A sheet metal door in a machine's base closes against this part, and the door's latch grips behind it. Sizes run sideways from the side face of the post next to the latch, and back from that post's front face.
- Post: 75 mm square steel tube, 360 mm high between two rails.
- Door: 354 mm high. Its folded edge stands 3 to 4.5 mm from the post and must come to rest 20 mm back.
- Latch tongue: 18 mm high, centred 57 mm above the post's mid-height. Its gripping face turns in 24 mm back, and its tip ends 8 mm from the post.
- A person may tug at the shut latch with 50 N.
- Indoors, opened by hand for oil checks.
- 20 a year, two in each machine.

One strip can do both jobs: the door rests on its front and the tongue hooks behind its back. It is S235 flat bar, 20 x 3 mm, sawn to 340 mm, then welded to the post by its long edge and painted with the frame.

The front face lies 20 mm back, where the door's edge has to stop. With 3 mm of thickness the rear face comes to 23 mm, so the tongue turns in with 1 mm to spare. The strip reaches 20 mm from the post and the tongue's tip ends at 8 mm, which gives 12 mm of grip.

A 50 N tug at the free edge, taken by only the tongue's 18 mm of height, gives 50 x 20 / (18 x 3² / 6) = 37 MPa at the post. That is far below the steel's 235 MPa.

The strip supports nearly the whole height of the door. It stops 10 mm short of each rail, clear of the welds at the post's ends.

CAD program (OpenSCAD, mm):

```openscad
// Keeper. x = 0 is the middle of its width, 10 mm from the post's side face;
// y = 0 is its front face, 20 mm behind the post's front face, and y points back;
// z = 0 is the post's mid-height.

$fn = 96;

DECK_Z = 616;
TUBE = 75;
SILL_Z = 100;
DECK_T = 6;
RAIL_Z = DECK_Z - DECK_T - TUBE;  // underside of the top rails
POST_H = RAIL_Z - SILL_Z - TUBE;

module block(x0, x1, y0, y1, z0, z1) {
    translate([x0, y0, z0])
        cube([x1 - x0, y1 - y0, z1 - z0]);
}

// the door shuts on it, and the latch's tongue goes behind it
block(-10, 10, 0, 3, -POST_H / 2 + 10, POST_H / 2 - 10);
```
